Where the coils of a motor leave the iron, their end turns come close to the earthed aluminium body. We want a barrier between the two, at the front and at the rear.

Datum is the end face of the iron. The end turns, already taped, are 103.9 mm across and stand 18.4 mm out. The tightest bore around them is 106 mm, at the front; the stator slides into it when the body is hot, and must not snag. Along the axis, the rear end piece begins, at this diameter, 21.5 mm from the datum; the front has more room.

The drive works on 400 V, and the windings may reach 155 °C. Varnish will be run over the whole winding once the barrier is on. Two per motor gives 2,000 a year.

Only 1.05 mm of radial room separates copper and body, so the barrier is a single layer of 0.5 mm PET, a class F polyester laminate. It is cut as a strip on a steel-rule die and rolled hot into a ring, which needs no moulding tool.

The ring is 104.6 mm inside and 105.6 mm outside. That leaves about 0.35 mm round the end turns, which the varnish can fill, and 0.2 mm to the body's bore. It is 20 mm wide and so covers the end turns with 1.6 mm to spare, and stays 1.5 mm short of the rear end piece.

The ends of the strip do not overlap, because a double layer would touch the bore. They leave a slit of about 0.5 mm, where only the coils' own enamel, tape and varnish insulate.

CAD program (CadQuery, mm):

```python
"""End turn wrap. Insulates the end turns from the body."""

import cadquery as cq

WRAP_D, WRAP_L, WRAP_T, WRAP_ARC = 104.6, 20, 0.5, 359.5  # round the end turns

wrap = (
    cq.Workplane("XZ")
    .moveTo(WRAP_D / 2, 0)
    .rect(WRAP_T, WRAP_L, centered=False)
    .revolve(WRAP_ARC, (0, 0, 0), (0, 1, 0))
)

result = wrap
```
